The carriage of a linear slide joins four guide blocks and a ball nut to a 47 kg load, with 2,100 N along x; 1,000 a year, dry rooms. From its middle and the screw's axis: blocks 27 mm wide, centred at x ±30, y ±30, have tops at z −5 and M3 threads 15 by 20 apart; the screw, 16 across, runs right through; the nut's body, 28 across and 47 long, enters from x 56, its flange having M5 holes on a 38 circle at 0, 180, ±45 and ±135° from +y; the load takes M5 on a 92 square and 4 mm pins at x 0, y ±46, at z 32; a sensor flag takes M4 at x ±25.5, z 15, on the flank y 52.5. Bed walls 95 apart reach z 5, a fixed cover 80 wide hangs to z 21, and a support 41 wide reaches x −47.5 at the rear once its bumpers, which meet the end face at y ±28, z 1, have given 7.5 mm.

The load sits above a fixed cover and the guides below it, so the section is a deck with two wings. The wings are 11 mm wide and pass the cover with 1.5 mm to spare. The shape is constant along x, so I extrude it in 6061-T6, saw it to 114 mm and mill the seats, shoulders, wing tops and bore, and the ends to 112 mm.

A belly 31 mm wide hangs between the blocks and takes the nut in a 28.4 mm bore. The 0.2 mm a side lets the nut find the screw's line before it is tightened. Only four of its six holes are used, since a lower M5 thread would break out of the belly's side.

The near blocks meet a 2.5 mm shoulder, and the far ones have 0.3 mm of room. Block screws seat 17 mm above the blocks, and the outer counterbores cut into the wings. A notch 43 mm wide and 10 mm deep clears the rear support by 1.5 mm when the bumpers have given 7.5 mm; after 9 mm metal meets metal.

CAD program (FreeCAD, mm):

```python
"""Carriage."""

import math
import FreeCAD as App
import Part
from FreeCAD import Vector

AXIS_Z = 37  # screw and motor above the floor
SEAT_Z = 19  # rails and housings stand here
LEAD_IN = 0.5
PITCH = {2: 0.4, 3: 0.5, 4: 0.7, 5: 0.8, 6: 1}
TAP_DRILL = {2: 1.6, 3: 2.5, 4: 3.3, 5: 4.2, 6: 5}
CLEAR = {2: 2.2, 3: 3.4, 4: 4.5, 5: 5.5}
COUNTERBORE = {2: 4.4, 3: 6.4, 4: 8, 5: 9.5}
RUN_ON = 2.5  # pitches of drilled hole under a blind thread
DOWEL_D = 4
REAM_STOCK, REAM_RUN_ON, REAM_LEAD = 0.2, 0.6, 0.3
FLOAT = 0.3  # room beside the far rail and its blocks
RAIL_Y = 30
BLOCK_W = 27
BLOCK_TOP = 13
BLOCK_HOLES = (15, 20)
BLOCK_SPAN = 60
CARRIAGE_L = 112
CARRIAGE_W = 105
WING_W, WING_TOP, WING_UNDER = 11, 32, 7.5
DECK, BODY_Y = 18, 46
BLOCK_SEAT = SEAT_Z + BLOCK_TOP - AXIS_Z
LIP, LIP_LEAD = 2.5, 0.8  # shoulder beside the blocks and its lead-in
BELLY_Y, BELLY, BELLY_R = 15.5, -17, 6
PASSAGE_D = 20
RELIEF_W, RELIEF_DEEP = 43, 10  # passes over the rear support while its bumpers give
BLOCK_SCREW_SEAT = 12
TOOL_PITCH, TOOL_DEEP, TOOL_PIN_DEEP = 92, 10, 6  # four M5 on a square, two dowel holes between
FLANK_PITCH, FLANK_Z, FLANK_DEEP = 51, 15, 6  # two M4 for the sensor flag, on either side
FLAG_HOLES = (-FLANK_PITCH / 2, FLANK_PITCH / 2)
FLANK_HOLES = (*[(x, FLANK_Z, 4) for x in FLAG_HOLES], (0, 13.5, 3))  # x, z, thread
NUT_SCREW_DEEP = 11.5
NUT_D = 28
NUT_L = 57
NUT_FLANGE_T = 10
NUT_PCD = 38
NUT_SCREWS = (0, 45, 135, 180)
NUT_PLAY = 0.4  # the nut finds the screw's line before its flange is tightened
NUT_BORE_L = NUT_L - NUT_FLANGE_T + 1
SIDES = (-1, 1)


def profile(corners):
    """A face in the YZ plane through corners (y, z) or, where square, (y, z, radius)."""
    points = [Vector(0, c[0], c[1]) for c in corners]
    bends = []
    for i, c in enumerate(corners):
        radius = c[2] if len(c) > 2 else 0
        corner = points[i]
        back = (points[i - 1] - corner).normalize()
        ahead = (points[(i + 1) % len(points)] - corner).normalize()
        middle = corner + (back + ahead) * (radius * (1 - math.sqrt(0.5)))
        bends.append((radius, corner + back * radius, middle, corner + ahead * radius))
    edges = []
    for i, (radius, start, middle, end) in enumerate(bends):
        edges.append(Part.LineSegment(bends[i - 1][3], start).toShape())
        if radius:
            edges.append(Part.Arc(start, middle, end).toShape())
    return Part.Face(Part.Wire(edges))


def mirrored(far, near=None):
    """A whole section from its halves, each listed from the bottom up."""
    return [*far, *[(-c[0], *c[1:]) for c in reversed(near or far)]]


def facing(shape, point, way):
    """The shape moved to point, its z along way."""
    place = App.Placement(Vector(*point), App.Rotation(Vector(0, 0, 1), Vector(*way)))
    return shape.transformed(place.toMatrix())


def polar(diameter, angle):
    return diameter / 2 * math.cos(math.radians(angle)), diameter / 2 * math.sin(math.radians(angle))


def point_of(diameter):
    """Length of a 118 degree drill's point."""
    return diameter / 2 / math.tan(math.radians(59))


def turned(half):
    """A solid of revolution about z from its outline (r, z), listed from the bottom up."""
    parts = []
    for (r1, z1), (r2, z2) in zip(half, half[1:]):
        if z1 == z2:
            continue
        if r1 == r2:
            parts.append(Part.makeCylinder(r1, z2 - z1, Vector(0, 0, z1)))
        else:
            parts.append(Part.makeCone(r1, r2, z2 - z1, Vector(0, 0, z1)))
    return parts[0].multiFuse(parts[1:])


def tapped(thread, deep):
    """A blind tapped hole, down from z = 0, with the drilled hole under it."""
    r, core, end = thread / 2, TAP_DRILL[thread] / 2, deep + RUN_ON * PITCH[thread]
    return turned([(0, -end - point_of(2 * core)), (core, -end), (core, -deep), (r, -deep), (r, 0)])


def reamed(diameter, deep):
    """A blind H7 hole with a lead-in, down from z = 0."""
    r, core, end, lead = diameter / 2, (round(diameter) - REAM_STOCK) / 2, deep + REAM_RUN_ON, REAM_LEAD
    return turned([(0, -end - point_of(2 * core)), (core, -end), (core, -deep), (r, -deep), (r, -lead), (r + lead, 0)])


def bored(diameter, deep):
    """A flat-bottomed bore with a lead-in, down from z = 0."""
    r = diameter / 2
    return turned([(r, -deep), (r, -LEAD_IN), (r + LEAD_IN, 0)])


BLOCKS = [(i * BLOCK_SPAN / 2, s * RAIL_Y) for s in SIDES for i in SIDES]
BLOCK_SCREWS = [(x + i * BLOCK_HOLES[0] / 2, y + j * BLOCK_HOLES[1] / 2) for x, y in BLOCKS for i in SIDES for j in SIDES]
TOOL_HOLES = [(i * TOOL_PITCH / 2, s * TOOL_PITCH / 2) for s in SIDES for i in SIDES]
TOOL_PINS = [(0, s * TOOL_PITCH / 2) for s in SIDES]
NUT_BOLTS = [polar(NUT_PCD, a) for a in NUT_SCREWS]


def carriage_section(stock=0):
    """With stock: as extruded, before the block seats, shoulders and wing tops are milled."""
    side, seat = CARRIAGE_W / 2, BLOCK_SEAT - stock

    def half(shoulder):
        lip, lead = BLOCK_SEAT - LIP, LIP_LEAD + stock
        return [(BELLY_Y, BELLY, BELLY_R), (BELLY_Y, seat), (shoulder, seat), (shoulder, lip + lead), (shoulder + lead, lip), (BODY_Y, lip, 0.5),
                (BODY_Y, WING_UNDER, 0.5), (side, WING_UNDER, 0.5), (side, WING_TOP + stock), (side - WING_W, WING_TOP + stock), (side - WING_W, DECK, 0.5)]

    shoulder = RAIL_Y + BLOCK_W / 2 - stock
    return mirrored(half(shoulder + (0 if stock else FLOAT)), half(shoulder))


front = CARRIAGE_L / 2
section = profile(carriage_section()).translated(Vector(-front, 0, 0))
carriage = section.extrude(Vector(CARRIAGE_L, 0, 0))
carriage = carriage.cut(Part.makeCylinder(PASSAGE_D / 2, CARRIAGE_L, Vector(-front, 0, 0), Vector(1, 0, 0)))
carriage = carriage.cut(Part.makeBox(2 * RELIEF_DEEP, RELIEF_W, 2 * WING_TOP, Vector(-front - RELIEF_DEEP, -RELIEF_W / 2, -WING_TOP)))
# for the DIN 69051 nut
carriage = carriage.cut(facing(bored(NUT_D + NUT_PLAY, NUT_BORE_L), (front, 0, 0), (1, 0, 0)))

holes = [facing(tapped(5, NUT_SCREW_DEEP), (front, y, z), (1, 0, 0)) for y, z in NUT_BOLTS]
for x, y in BLOCK_SCREWS:  # the outer ones scallop the wings
    screw = turned([(CLEAR[3] / 2, BLOCK_SEAT), (CLEAR[3] / 2, BLOCK_SCREW_SEAT),
                    (COUNTERBORE[3] / 2, BLOCK_SCREW_SEAT), (COUNTERBORE[3] / 2, WING_TOP)])
    holes.append(screw.translated(Vector(x, y, 0)))
for x, y in TOOL_HOLES:
    holes.append(tapped(5, TOOL_DEEP).translated(Vector(x, y, WING_TOP)))
for x, y in TOOL_PINS:
    holes.append(reamed(DOWEL_D, TOOL_PIN_DEEP).translated(Vector(x, y, WING_TOP)))
for x, z, thread in FLANK_HOLES:
    for s in SIDES:
        holes.append(facing(tapped(thread, FLANK_DEEP), (x, s * CARRIAGE_W / 2, z), (0, s, 0)))
for hole in holes:
    carriage = carriage.cut(hole)

result = carriage.removeSplitter()
Part.show(result)
```
